On a switch box, this piece hangs under the hinged cable cover so that a sliding bolt can lock the cover shut while the switch is on. With z = 0 on the cover's outer face and y = 0 at the crossing point, the cover is 1.5 mm thick, its hinge axis lies at y = 212, z = -2 mm, and the bolt, 10 mm wide and 3 mm thick, passes along y with its middle at z = -38.5 mm; the piece's lower end must also press a sprung pawl's toe down at y = 2, z = -50 mm. A pull on the cover's handle brings about 100 N onto the bolt, a bolt driven against a cover left ajar can push with 640 N until the pawl's face, 0.9 mm behind, takes over, and 2,000 are needed a year for indoor use.

The piece moves on an arc about the hinge, so its leg should lie along that arc. From the hinge, the bolt's crossing is 212 mm away and 36 mm down, which makes the tangent lean close to 10°. I bend the leg to that angle, and it then enters the space beside the bolt almost end on.

It is 2 mm DC01, laser-cut, with one bend and a 24 mm flange that is spot-welded under the cover before painting. The window is 14 x 6 mm, which leaves the bolt 2 mm at each side and, as the 2 mm leg leans, 1.3 mm above and below for the cover's play. Under the window 8.5 mm of metal remains. As a beam across 14 mm, it sees about 15 MPa from 100 N.

The leg ends 11.5 mm below the window's middle, where it meets the pawl's toe. A hard shove on an ajar cover may bend the leg slightly before the pawl backs it.

The part in CadQuery (millimetres):

```python
"""Cover catch. It hangs before the pawl's face, so the bolt leaves it only when the pawl is free to rise"""

from math import cos, radians, sin, tan
import cadquery as cq

SHEET, PLATE, HEAVY = 1.5, 2, 3
TOP = 370
SLIDE_Z = TOP - 40
BOLT_W = 10
CATCH_X, CATCH_Z, BRACKET_W = (-12, 24), SLIDE_Z + HEAVY / 2, 24  # z: the middle of the catch's window
CATCH_LEAN, CATCH_FOOT = 10, 11.5  # its leg lies along the arc about the cover's hinge, and ends so far under the bolt

lean = radians(CATCH_LEAN)
window_z = CATCH_Z - TOP
y, z = CATCH_FOOT * sin(lean), window_z - CATCH_FOOT * cos(lean)
flange = -SHEET - PLATE / 2
knee = -(flange - window_z) * tan(lean)

# Bent sheet: the middle of its thickness runs through the foot, the knee and the flange's end
half = PLATE / 2
across, up = half * cos(lean), half * sin(lean)
mitre = half * tan(radians(90 - CATCH_LEAN) / 2)
inner = (knee - mitre, flange - half)
outer = (knee + mitre, flange + half)
middle = sum(CATCH_X) / 2

catch = (
    cq.Workplane("YZ", origin=(CATCH_X[0], 0, 0))
    .polyline([
        (y - across, z - up),
        (y + across, z + up),
        outer,
        (knee - BRACKET_W, flange + half),
        (knee - BRACKET_W, flange - half),
        inner,
    ])
    .close()
    .extrude(CATCH_X[1] - CATCH_X[0])
    .edges(cq.selectors.NearestToPointSelector((middle, *inner)))
    .fillet(PLATE)
    .edges(cq.selectors.NearestToPointSelector((middle, *outer)))
    .fillet(2 * PLATE)
)

window = (
    cq.Workplane(cq.Plane(origin=(0, 0, window_z), xDir=(1, 0, 0), normal=(0, -cos(lean), -sin(lean))))
    .placeSketch(cq.Sketch().rect(BOLT_W + 4, HEAVY + 3).vertices().fillet(0.5))
    .extrude(PLATE, both=True)
)

result = catch.cut(window)
```
